- Houses the controller of a two-axis laser instrument, indoors, 20 a year.
- Board: 117.5 x 65.5 x 1.6 mm, standing upright, sockets up to 13 mm high on one side. It must slide out for service.
- Four leads leave downward, 13.7 mm in front of the board, at 18, 44, 70 and 96 mm from the front end. The first three have M12 x 1.5 glands, the last M16 x 1.5.
- Plugs and fuse must be reached from the sockets' side without taking the board out. A lid there also carries a stop switch that reaches 17 mm in behind it.
- Flat plates close both ends with M3 screws.
- A bracket holds the box from behind the board: two M4 screws at 76 and 104 mm from the front, 3 mm above mid-height.

A board that slides in lengthwise suits a length of extruded case profile. I saw 118 mm off a 6063 section, 42 x 70 mm, and need no folding or welding.

The section does most of the work. Grooves 2 mm wide in top and floor hold the board near the back wall, which leaves almost 30 mm in front for sockets and stop switch. The floor is 4 mm thick, so the glands screw straight into it. The side walls are only 2 mm, with a 5 mm rib at mid-height where screws need thread: the bracket's two M4 at the back and the lid's four M3 in front. Bosses in the corners take the end plates' M3 screws, 8 mm deep.

On the mill I open a hatch of 96 x 50 mm in the front wall, with 6 mm corners. It gives a hand access to plugs and fuse, stops short of the corner bosses, and leaves 11 mm of rib at each end for the lid's screws.

The model, in CadQuery:

```python
"""Control box."""

import cadquery as cq

CORE = {3: 2.5, 4: 3.3, 5: 4.2, 6: 5, 8: 6.8, 10: 8.5, 12: 10.5, 16: 14.5}
BAY = 270
LOW_Z = 620
TOP_Z = LOW_Z + BAY
SADDLE_Z1 = 26
AXIS_Z = TOP_Z + SADDLE_Z1
BOX_W, BOX_H, BOX_L, BOX_SIDE, BOX_DECK, BOX_RIB, BOX_RIB_H, BOX_CORNER = 42, 70, 118, 2, 4, 5, 26, 7.5
BOX_Y = 185
BOX_Z = 925
BOX_TAP = 8
BOX_SCREWS = [(x, z) for x in (-17, 17) for z in (-31, 31)]
BOARD_X = -11.5
BOARD_SLOT = 2
BOARD_GROOVE = 2
GLAND_X = 3
FLOOR_GLANDS = {18: 12, 44: 12, 70: 12, 96: 16}
HATCH_L = 96
HATCH_H = 50
HATCH_R = 6
LID_SCREWS = [(y, z) for y in (-53.5, 53.5) for z in (-8, 8)]
BRACKET_T = 5
BRACKET_Y = 275
BRACKET_SCREW_Y = 14
BRACKET_SCREW_Z = 17


def box_profile():
    outer = cq.Workplane("XZ").rect(BOX_W, BOX_H).extrude(-BOX_L).edges("|Y").fillet(1)
    inner = cq.Workplane("XZ").rect(BOX_W - 2 * BOX_SIDE, BOX_H - 2 * BOX_DECK).extrude(-BOX_L)
    ribs = (
        cq.Workplane("XZ")
        .rarray(BOX_W - BOX_RIB - 1, 1, 2, 1)
        .rect(BOX_RIB - 1, BOX_RIB_H)
        .extrude(-BOX_L)
    )
    corners = (
        cq.Workplane("XZ")
        .rarray(BOX_W - BOX_CORNER - 1, BOX_H - BOX_CORNER - 1, 2, 2)
        .rect(BOX_CORNER - 1, BOX_CORNER - 1)
        .extrude(-BOX_L)
    )
    board = (
        cq.Workplane("XZ")
        .center(BOARD_X, 0)
        .rect(BOARD_SLOT, BOX_H - 2 * (BOX_DECK - BOARD_GROOVE))
        .extrude(-BOX_L)
    )
    cores = cq.Workplane("XZ").pushPoints(BOX_SCREWS).circle(CORE[3] / 2).extrude(-BOX_L)
    return outer.cut(inner).union(ribs).union(corners).cut(board).cut(cores)


BOX_FIXINGS = [(BRACKET_Y - BOX_Y + y, AXIS_Z - BRACKET_T + BRACKET_SCREW_Z - BOX_Z) for y in (-BRACKET_SCREW_Y, BRACKET_SCREW_Y)]
LID_SEAT = (BOX_W / 2, BOX_L / 2, 0)

box = box_profile()
box = box.cut(cq.Workplane("XZ").pushPoints(BOX_SCREWS).circle(3 / 2).extrude(-BOX_TAP))
box = box.cut(cq.Workplane("XZ", origin=(0, BOX_L, 0)).pushPoints(BOX_SCREWS).circle(3 / 2).extrude(BOX_TAP))
box = box.cut(cq.Workplane("YZ", origin=(-BOX_W / 2, 0, 0)).pushPoints(BOX_FIXINGS).circle(4 / 2).extrude(BOX_RIB))
for y, m in FLOOR_GLANDS.items():
    box = box.cut(cq.Workplane("XY", origin=(GLAND_X, y, -BOX_H / 2)).circle(m / 2).extrude(BOX_DECK))

hatch = cq.Workplane("YZ", origin=LID_SEAT).rect(HATCH_L, HATCH_H).extrude(-BOX_RIB).edges("|X").fillet(HATCH_R)
box = box.cut(hatch)
box = box.cut(cq.Workplane("YZ", origin=LID_SEAT).pushPoints(LID_SCREWS).circle(3 / 2).extrude(-BOX_RIB))

result = box
```
